Design the cover of a motor speed controller that rides on a drone's arm, in the rotor's downwash. It must carry off roughly 40 W and keep out spray. Heights count from the circuit board's top face, positions from its centre. The board is 111.4 x 49.4 mm and 1.6 mm thick, with 2.9 mm screws at ±52.2 and ±21.2 mm that also hold the cover to a tray, whose 116 x 54 mm rim lies 6.2 mm down. Transistors 2.2 mm high sit round a point 21.5 mm along and 1.5 mm across, under a soft thermal pad of 34 x 43 mm, 1 mm thick when pressed. Capacitors up to 16 mm tall fill a strip 30 mm long round -19 mm. A status light shines at -47 mm, under a clear window of 14 x 34 mm that is glued on the roof. Sealing compound is poured in from below to 4 mm under the board. 6,000 a year.

Heat decides the material: A380 conducts well, and die casting forms the fins and the box in one shot. Through the pad the drop is 40 W x 0.001 m / (3 W/mK x 0.00146 m²) = 9 K with an ordinary 3 W/mK grade. That is the least, as if transistors filled the pad's whole area; if they cover half of it, the drop is 18 K.

The roof comes down over the transistors to 3.2 mm, which presses the pad to its 1 mm. Above stand ten fins, 2.2 mm thick at 5 mm pitch; the last is short to clear the screws. A hump 20 mm high, with 2 mm walls, covers the capacitors.

The skirt reaches down 6 mm and stops 0.2 mm above the tray's rim, so that the screws clamp the board and not the rim. With the case upside down it forms the dish for the sealing compound. Corner posts come down to the board and clamp it, and the screw heads sit in notches 3 mm below the roof. The board leaves a gap of 0.5 mm to the skirt all round, and a thin compound alone would run through it onto the parts. Spray would also creep down past the screws and in between post and board. Non-sag, neutral-curing silicone closes both paths. A ring of it goes on each post's foot, and four M3 screws draw the board down onto the posts, since the pad would otherwise hold it off. Their greased round nuts, 6.2 mm across and 6 mm high, stand on the board's underside, keep the compound out of the screw holes and leave room for the tray's 6 mm screw bosses. A bead of the same silicone fills the gap along the board's edge. Rings and bead set before the pour, and these screws and nuts come out once the compound has set. A 7 x 24 mm slot lets the status light out, and the window glued over it keeps the spray out. The draft lets the deep side leave its core.

The part in FreeCAD (millimetres):

```python
"""Controller case."""

import FreeCAD as App
import Part
from FreeCAD import Vector
from math import radians, sqrt, tan

SIDES = (1, -1)  # the two signs, along either axis
WALL = 2


def grid(a, b, x=0, y=0):
    """The four corners, a and b to each side of (x, y)."""
    return [(x + i * a, y + j * b) for j in SIDES for i in SIDES]


ESC_L = 116
ESC_W = 54
TRAY_TOP = 38
ESC_Z = 44
ESC_SCREWS = grid(52.2, 21.2)
WINDOW_X = -47
FET_X = (10, 33)
FET_H = 2.2
GAP_PAD_T = 1


def rect(w, h, r=0, x=0, y=0):
    return [(x - w / 2, y - h / 2, r), (x + w / 2, y - h / 2, r), (x + w / 2, y + h / 2, r), (x - w / 2, y + h / 2, r)]


def outline(corners, z, inset=0):
    """A rectangle at height z, each corner rounded by its third number, then moved in by inset."""
    points = [Vector(x, y, z) for x, y, r in corners]
    bends = []
    for k, (x, y, r) in enumerate(corners):
        back = (points[k - 1] - points[k]).normalize()
        ahead = (points[(k + 1) % len(points)] - points[k]).normalize()
        corner = points[k] + (back + ahead) * inset
        r = max(r - inset, 0)
        middle = corner + (back + ahead) * (r * (1 - sqrt(0.5)))
        bends.append((corner + back * r, middle, corner + ahead * r, r))
    edges = []
    for bend, following in zip(bends, bends[1:] + bends[:1]):
        start, middle, end, r = bend
        if r:
            edges.append(Part.Arc(start, middle, end).toShape())
        edges.append(Part.LineSegment(end, following[0]).toShape())
    return Part.Wire(edges)


def both_sides(half):
    """Corners for +x, completed by their mirror images."""
    return half + [(-x, *rest) for x, *rest in half[::-1]]


def pad(corners, start, end, draft=0):
    """Extrudes an outline between two heights; with draft it narrows toward the end."""
    if not draft:
        return Part.Face(outline(corners, start)).extrude(Vector(0, 0, end - start))
    inset = abs(end - start) * tan(radians(draft))
    return Part.makeLoft([outline(corners, start), outline(corners, end, inset)], True, True)


CASE_H, CASE_TOP, CASE_RIM, CASE_SEAT, HUMP_X, FIN_X = 7, 20, TRAY_TOP - ESC_Z, 4, -19, range(3, 49, 5)


def case_corners(r, reach):
    """Round each screw by r, and on toward the corner by reach."""
    return [[(x - i * r, y - j * r, r), (x + i * reach, y - j * r, 0), (x + i * reach, y + j * reach, 3), (x - i * r, y + j * reach, 0)] for (x, y), (i, j) in zip(ESC_SCREWS, grid(1, 1))]


def make_controller_case():
    case = pad(rect(ESC_L + 1, ESC_W + 1, 5), CASE_RIM, CASE_H, 1.5)
    case = case.fuse(pad(rect(38, ESC_W - 1, 4, HUMP_X), CASE_H, CASE_TOP, 7))  # over the capacitors
    case = case.cut(pad(rect(22, 32, 2, HUMP_X), CASE_TOP, CASE_TOP - 0.3, 10))  # for the label

    profile = [Vector(-60, y, z) for y, z in both_sides([(26, CASE_H), (25, 14), (21, CASE_TOP - 2)])]
    fin_ends = Part.Face(Part.makePolygon(profile + profile[:1])).extrude(Vector(120, 0, 0))
    for x in FIN_X[:-1]:
        fin = pad(rect(2.2, ESC_W, 0, x), CASE_H, CASE_TOP - 2, 2)
        case = case.fuse(fin.common(fin_ends))
    case = case.fuse(pad(rect(2.2, 32, 0, FIN_X[-1]), CASE_H, CASE_TOP - 2, 2))  # the last fin stops short of the screws

    case = case.cut(pad(rect(ESC_L + 1 - 2 * WALL, ESC_W + 1 - 2 * WALL, 3), CASE_RIM, CASE_H - WALL, 2.8))  # a bead of silicone closes the gap round the board before the pour
    case = case.cut(pad(rect(34, ESC_W - 5, 3, HUMP_X), CASE_H - WALL, CASE_TOP - WALL, 7))
    case = case.fuse(pad(rect(36, 45, 2, sum(FET_X) / 2, 1.5), CASE_H - WALL, FET_H + GAP_PAD_T, 10))  # comes down to the transistors
    for post, notch in zip(case_corners(4.8, 5), case_corners(3.2, 8)):
        case = case.fuse(pad(post, CASE_H - 1, 0, 3))  # a ring of silicone seals its foot to the board
        case = case.cut(pad(notch, CASE_H, CASE_SEAT, 3))
    for x, y in ESC_SCREWS:
        case = case.cut(Part.makeCone(3.6 / 2, 3.6 / 2 - CASE_SEAT * tan(radians(3)), CASE_SEAT, Vector(x, y, CASE_SEAT), Vector(0, 0, -1)))
    case = case.cut(pad(rect(7, 24, 2, WINDOW_X), 0, CASE_H))
    return case.removeSplitter()


result = make_controller_case()
Part.show(result)
```
